A cable chain ends in this piece, which fixes it to a flat surface and grips the cables. Datum: the last pivot's axis, x away from the chain.

The last link is 20 mm high. It brings two pins of 5 mm diameter, 28 mm across their tips, on leaves that measure 23.6 mm across at the pivot and end in a nose of 5 mm radius. The pins' tips are ramped at 30° on the side that enters first. The link's own outer leaves stay 10.2 mm clear of the pivot's axis. It has to snap in by hand and swing up or down.

The surface lies 11 mm below the pivot. One site has M3 screws at x = 30, y = ±5.5 mm; the other at x = 12.5 and 30 mm on the centreline. One or two cables, 3.8 mm thick, arrive at pivot height and are held with a cable tie up to 3 mm wide.

Chain and cables pull with a few newtons. Indoors. 600 a year.

Sockets, a floor and a tie bridge in one piece would need a mould with slides, too much for 600 a year. Printed in PA12 powder it needs no tool, and the nylon is springy enough to snap.

Each cheek has an outer leaf 2 mm thick with a 5.2 mm socket. A groove 1 mm deep leads the pin there, so the leaf springs out only 1 mm, and the pin then catches by the same amount. The inner leaves start 5 mm behind the pivot and leave the link room to swing both ways.

The floor is 2.5 mm thick and has all four M3 holes, so one piece suits both sites.

At x = 21 mm a bridge rises 6.6 mm from the floor. Its top is 1.9 mm below the pivot, half a cable, so a cable tied there runs straight into the chain. The tie passes through a slot of 3.4 x 3 mm.

The part in FreeCAD (millimetres):

```python
"""Chain socket end. From its pivot along x, with the floor at -z. The chain may leave it upwards or downwards."""

import math

import FreeCAD as App
import Part
from FreeCAD import Vector

CLEAR = {3: 3.4, 4: 4.5, 5: 5.5}  # ISO 273 clearance holes
CABLE_D = 3.8
LINK_PITCH, LINK_H, LINK_W, LINK_INSIDE, LINK_BAR = 19, 20, 28, 20, 2.5
LINK_R, LEAF = LINK_H / 2, (LINK_W - LINK_INSIDE) / 4
SKID_H = 1
PIVOT = LINK_R + SKID_H
LINK_PIN, LINK_HUB, LINK_PLAY, DRAFT = 5, 5, 0.2, 0.6  # inside the hinge
LINK_SNAP = 1  # a groove leads the pin to its socket, so that the leaves spring only this far, at 3% strain
END_LINK_L, TIE_AT, LINK_FLOOR = 35, 21, LINK_BAR - PIVOT
END_ACROSS, END_ALONG = [(30, -5.5), (30, 5.5)], [(12.5, 0), (30, 0)]  # an end link's screw holes


def drafted(start, end, width, height, z=0, draft=-DRAFT):
    """A block along x that widens from its start, or narrows."""
    grow = -abs(end - start) * math.tan(math.radians(draft))
    wires = []
    for x, d in [(start, 0), (end, grow)]:
        y, h = width / 2 + d, height / 2 + d
        corners = [Vector(x, -y, z - h), Vector(x, y, z - h), Vector(x, y, z + h), Vector(x, -y, z + h)]
        wires.append(Part.makePolygon([*corners, corners[0]]))
    return Part.makeLoft(wires, True, True)


def pin_grooves():
    return drafted(0, -2 * LINK_PITCH, LINK_W - 2 * LINK_SNAP, LINK_PIN + 2 * LINK_PLAY)


def chain_cheeks(inner, outer):
    """Both cheeks of a link: the outer leaf with its socket at x = 0."""
    inside = -LINK_INSIDE / 2
    out = Vector(0, -1, 0)

    points = [Vector(x, inside - LEAF, z) for x, z in outer]
    round_end = Part.Arc(points[-1], Vector(-LINK_R, inside - LEAF, 0), points[0]).toShape()
    outline = Part.Wire([*Part.makePolygon(points).Edges, round_end])
    outer_leaf = Part.Face(outline).extrude(out * LEAF)
    # the chain's pull takes up the pin's play, and the pin's axis then lies at x = 0
    socket = Part.makeCylinder((LINK_PIN + LINK_PLAY) / 2, LEAF, Vector(LINK_PLAY / 2, inside - LEAF, 0), out)
    outer_leaf = outer_leaf.cut(socket)

    points = [Vector(x, inside, z) for x, z in inner]
    inner_leaf = Part.Face(Part.makePolygon([*points, points[0]])).extrude(out * LEAF)
    inner_leaf = inner_leaf.cut(Part.makeCylinder(LINK_HUB + LINK_PLAY, LEAF, Vector(0, inside, 0), out))

    cheek = outer_leaf.fuse(inner_leaf).removeSplitter().cut(pin_grooves())
    return cheek.fuse(cheek.mirror(Vector(0, 0, 0), Vector(0, 1, 0)))


r = LINK_R
side = [(5, -r), (END_LINK_L, -r), (END_LINK_L, 0), (5, r)]
link = chain_cheeks(side, [(0, -r), *side, (0, r)])

length, width = END_LINK_L - 6, LINK_INSIDE + LEAF
floor = Part.makeBox(length, width, LINK_BAR, Vector(END_LINK_L - length, -width / 2, -PIVOT))
for x, y in END_ACROSS + END_ALONG:
    floor = floor.cut(Part.makeCylinder(CLEAR[3] / 2, LINK_BAR + 2, Vector(x, y, -PIVOT - 1)))

# bridge for a cable tie
bridge = Part.makeBox(10, 6, PIVOT - LINK_BAR - CABLE_D / 2, Vector(TIE_AT - 5, -3, LINK_FLOOR))
bridge = bridge.cut(Part.makeBox(3.4, 6, 3, Vector(TIE_AT - 1.7, -3, LINK_FLOOR)))

result = link.multiFuse([floor, bridge]).removeSplitter()
Part.show(result)
```
